This part closes the underside of a small steering servo. Datum: middle of its underside, Z up, X toward the lead; mm.

- Case above: rim at z 5.9, 27.8 x 13.3 outside, 0.8 walls. Four guides hang inside it to z 2.7, at x -1.9 and 10.2, outer faces at y ±5.78.
- Circuit board: 21.2 x 11.2 x 0.8, underside at z 1.8, solder tags down to z 1.1, a 2.2 hole at (6.7, 0). Carry it.
- Sensor: 8 square, centred at (7, 0), underside at z 13.6. Keep it pressed upward.
- Four 1.4 x 22 screws from below at (±12.35, ±5.1), heads 2.66 x 1.16, not proud. Their tips must reach at least 3.5 above z 19.6.
- Three 1.2 wires, side by side, leave at +X with their tops at z 5.9. A tug must not reach the solder.

Dry dust. 100,000 a year.

The cap must close, carry, prop and clamp at once, which at 100,000 a year means one moulding. PA6-GF30 is stiff enough for 0.8 mm walls. Everything is drawn along Z, the walls with 0.5 degrees of draft.

Corner steps at z 1.75 carry the board and leave the floor, at z 0.8, clear of the tags. A 1.8 mm prop rises through the board's hole to z 13.64, so it presses the sensor up by 0.04 mm.

The screw heads sit in corner recesses 1.2 mm deep, just more than their height. From there a 22 mm screw reaches z 23.2, 3.6 mm above z 19.6, point included.

The wires lie in a notch 3.8 mm wide and 1.2 mm deep. A ridge 0.25 mm high crosses its floor and squeezes them against the case rim, so a tug ends there. The inner walls stand 0.05 mm outside the guides, which locate the cap.

CAD program (build123d, mm):

```python
"""Bottom cap."""

from math import radians, tan
from build123d import *

DRAFT = 0.5
WALL = 0.8
FIT = 0.1
GAP = FIT / 2  # between the corner steps and the board
NIP = 0.02
LEAD_IN = 0.3
EDGE_R = 0.2
CASE_L, CASE_W, CORNER_R = 28, 13.5, 0.5
CAP_SEAM, COVER_SEAM = 5.9, 19.6
SCREW_X, SCREW_Y, SCREW_RECESS, SCREW_RECESS_R = 12.35, 5.1, 1.2, 1.55
SCREW_HOLE_D = 1.6
POST_R = 1.5
DECK_UNDER = 17.6
PROP_X = 6.7
PROP_D = 1.8
MOTOR_L = 15
POT_H = 4
BOARD_T = 0.8
BOARD_Z = DECK_UNDER - MOTOR_L - BOARD_T
CORE_D = 1.2
PINCH_H = 0.25
NOTCH_W = 3 * CORE_D + 2 * FIT
SCREWS = [(sx * SCREW_X, sy * SCREW_Y) for sx in (1, -1) for sy in (1, -1)]
UP = (Align.CENTER, Align.CENTER, Align.MIN)
DOWN = (Align.CENTER, Align.CENTER, Align.MAX)


def lean(height):
    """How far a drafted wall leans in over that height."""
    return height * tan(radians(DRAFT))


def level(z):
    return Plane.XY.offset(z)


def corner_pads(radius):
    """Four pads that reach from the corners to that far round the case screws."""
    with BuildSketch() as pads:
        with GridLocations(2 * (SCREW_X + 2 * radius), 2 * (SCREW_Y + 2 * radius), 2, 2):
            RectangleRounded(6 * radius, 6 * radius, radius)
    return pads.sketch


def case_outline(inset=0):
    with BuildSketch() as outline:
        RectangleRounded(CASE_L - 2 * inset, CASE_W - 2 * inset, CORNER_R - inset)
    return outline.sketch


def room_outline(inset):
    """The room between the walls and the four screw posts."""
    with BuildSketch() as room:
        Rectangle(CASE_L - 2 * inset, CASE_W - 2 * inset)
        add(corner_pads(POST_R), mode=Mode.SUBTRACT)
    return room.sketch


CAP_INSET = lean(COVER_SEAM - CAP_SEAM)

with BuildPart() as cap:
    extrude(level(CAP_SEAM) * case_outline(CAP_INSET), amount=CAP_SEAM, dir=(0, 0, -1), taper=DRAFT)
    fillet(cap.edges().group_by(Axis.Z)[0], EDGE_R)
    extrude(level(CAP_SEAM) * room_outline(CAP_INSET + WALL), amount=CAP_SEAM - WALL, dir=(0, 0, -1), taper=DRAFT, mode=Mode.SUBTRACT)
    # Corner steps that carry the board
    with BuildSketch(level(WALL)):
        add(corner_pads(SCREW_RECESS_R + WALL))
        Rectangle(CASE_L - WALL, CASE_W - WALL, mode=Mode.INTERSECT)
    extrude(amount=BOARD_Z - GAP - WALL)
    # A prop passes through the board and holds the potentiometer up against the deck
    with Locations((PROP_X, 0, WALL)):
        height = DECK_UNDER - POT_H + 2 * NIP - WALL
        Cone(PROP_D / 2, PROP_D / 2 - lean(height), height, align=UP)
    chamfer(cap.edges().group_by(Axis.Z)[-1], LEAD_IN)
    # Corner recesses for the screw heads
    extrude(corner_pads(SCREW_RECESS_R), amount=SCREW_RECESS, mode=Mode.SUBTRACT)
    with Locations(*SCREWS):
        Cylinder(SCREW_HOLE_D / 2, CAP_SEAM, align=UP, mode=Mode.SUBTRACT)
    # Notch for the lead, with a ridge that pinches it against the middle case as its strain relief
    with Locations((CASE_L / 2, 0, CAP_SEAM)):
        Box(4 * WALL, NOTCH_W, CORE_D, align=DOWN, mode=Mode.SUBTRACT)
    with BuildSketch(Plane.XZ):
        with Locations((CASE_L / 2 - CAP_INSET - WALL / 2, CAP_SEAM - CORE_D)):
            Trapezoid(WALL - FIT, PINCH_H, 60, align=(Align.CENTER, Align.MIN))
    extrude(amount=NOTCH_W / 2, both=True)

result = cap.part
```
